A round chamber on the side of a robot's wrist needs a lid. Eight screw heads lie inside, 23 mm below the lid's seat, and must stay clean, but are reached only when the wrist is taken apart.

The aluminium cover round the chamber has a recess of 134.00 mm diameter, 8 mm deep. At its bottom is a ledge 2 mm wide, and inside that the chamber is 130 mm across. The lid should end flush with the cover, as cables and castings pass close by.

A screw plug gives access to the chamber without removing the lid. It has an M10 thread 7 mm long under a 22 mm collar, which holds its seal and stands 4 mm proud like the cover's screw heads, and sits 55.5 mm from the centre. There is no pressure and no load but knocks. Release agent is sprayed at it daily. Quantity: 400 a year.

Since the lid seldom comes off, it needs no screws. I turn it to 134.08 mm and press it in. The 0.08 mm of interference holds it and closes the joint against spray. It is 6061, so it grows with the aluminium cover when the wrist warms up, and the fit stays.

The plug decides the thickness. Its thread is 7 mm long, so the rim is 8 mm thick, which also fills the recess flush. The middle carries nothing, and there I turn the outer face down by 4 mm over a diameter of 86 mm. That leaves a 4 mm floor and saves about 63 g. A diameter of 94 mm would save about 75 g, but it would run 3 mm under the plug's collar, so the seal might not bear all round and spray could get in. At 86 mm the collar lies wholly on the rim, with 1 mm to spare on the inside; on the outside it ends right at the edge's chamfer.

The edges have 0.5 mm chamfers, which start the lid in its recess. Two M10 holes go right through the rim, opposite each other and 55.5 mm from the centre. One would do for access, but a pull on it alone, so far off centre, tilts the lid and can jam it in its recess. So the second hole has the same thread and its own plug. With both plugs out, two M10 screws, hung from a bar on blocks across the cover, draw the lid out straight. The cap is painted like the wrist.

The part in CadQuery (millimetres):

```python
"""Round cap. z runs outward from the wrist's centre: the lid's seat is at 153, its outer face at 161."""

import cadquery as cq

LEAD_IN = 0.5  # chamfer on shaft ends, shoulders and bores
PLUG_THREAD = 10

ROUND_FACE = 152

# the rim carries the plugs' 22 mm collars
ROUND_CAP = (
    cq.Workplane("XY", origin=(0, 0, ROUND_FACE + 1))
    .circle(134.08 / 2)
    .extrude(8)
    .faces(">Z")
    .workplane()
    .circle(86 / 2)
    .cutBlind(-4)
    .faces("<Z or >Z")
    .edges()
    .chamfer(LEAD_IN)
)

result = (
    ROUND_CAP.faces(">Z")
    .workplane(origin=(0, 0, ROUND_FACE + 9))
    .polarArray(55.5, 123, 360, 2)  # opposite each other, to draw the lid out straight
    .hole(PLUG_THREAD)
)
```
